Behind the open mouth of an induction heater's nose sit two terminals at 28 V. I need a plate over their fronts that keeps fingers off them and guides the coil's two copper legs in. The legs bring heat back from glowing steel, more than moulded nylon would bear.

Measure from the nose's axis. The legs are up to 4 mm thick and enter at 8.5 mm above and below; the bores behind them are 4.2 mm, countersunk to 6.5 mm. Each terminal offers one M2.5 thread for a pan-head screw with a 5 mm head. These lie 10.4 mm from the axis, diagonally opposite (upper left and lower right, seen from the front), each 42° from the plane between the terminals. The mouth is 39.6 mm across, and cooling air has to escape round the plate's edge. The terminals' cooling fins reach 22.5 mm from the axis, their fronts level with the rest. The plate may be 4 mm thick. We'll need 3,000 a year.

Heat and insulation together point to a ceramic. Steatite can be dry pressed to shape with every hole along the press direction, then fired, with no machining.

Firing shrinkage scatters by about 1%, or 0.1 mm at the screws' radius, so the holes have play. The leg holes are 4.8 mm against bores of 4.2, and the screw holes 3 mm for M2.5. Countersinks of 7.5 mm lead the legs in, and the terminals' own countersinks catch them behind.

The disc is 31 mm across. That leaves 3.6 mm of ceramic outside each screw hole and an air ring of 4.3 mm within the mouth. The live fins lie behind that ring, 2.5 mm back from the plate's front. A round 12 mm fingertip sinks in only about 0.5 mm, but a wire or thin tool could touch them. Between a countersink and the nearest screw hole 2.6 mm remains. The plate is 2.5 mm thick, and its front edge has a 0.4 mm chamfer against chipping. Pan heads press flat on it; countersunk screws would wedge the brittle holes apart. But the screws thread into live terminals, and steel heads would stand bare at 28 V where a finger in the mouth can touch them. So the screws are PEEK, M2.5 x 8 with a 5 mm pan head: it insulates, and bears far more heat than nylon. They reach 5.5 mm into the terminals, and need only gentle tightening, as they hold nothing but the plate. The coil's legs are just as live, and bare for about 4.5 mm in front of the plate. I'm asking the coil's designer to lengthen their heat-shrink cuffs by as much, to reach it; until that is done, a finger in the mouth can still touch live copper there. The model below draws only the plate.

CAD program (CadQuery, mm):

```python
"""Face plate. x runs back along the nose's axis from the nose's face, and z points up; the plate's front is at x = 4."""

from math import cos, radians, sin
import cadquery as cq

SIDES = (1, -1)
NOSE_PLATE = 4
BORE_Z = 8.5
FACE_D, FACE_T, FACE_HOLE, FACE_MOUTH, FACE_SCREW_CLEAR = 31, 2.5, 4.8, 7.5, 3  # for PEEK screws M2.5 x 8; steel ones would be live
PORT_R, PORT_ANGLE = 10.4, 42  # the screws' distance from the axis, and their angle from the plane between the terminals
PORT = (PORT_R * cos(radians(PORT_ANGLE)), PORT_R * sin(radians(PORT_ANGLE)))

back = cq.Plane(origin=(NOSE_PLATE, 0, 0), xDir=(0, 1, 0), normal=(-1, 0, 0))

plate = (
    cq.Workplane("YZ", origin=(NOSE_PLATE, 0, 0))
    .circle(FACE_D / 2)
    .extrude(FACE_T)
    .faces("<X")
    .edges()
    .chamfer(0.4)
    .copyWorkplane(cq.Workplane(back))
    .pushPoints([(0, s * BORE_Z) for s in SIDES])
    .cskHole(FACE_HOLE, FACE_MOUTH, 90)
    .copyWorkplane(cq.Workplane("YZ", origin=(NOSE_PLATE, 0, 0)))
    .pushPoints([(s * PORT[0], s * PORT[1]) for s in SIDES])
    .circle(FACE_SCREW_CLEAR / 2)
    .cutBlind(FACE_T)
)

result = plate
```
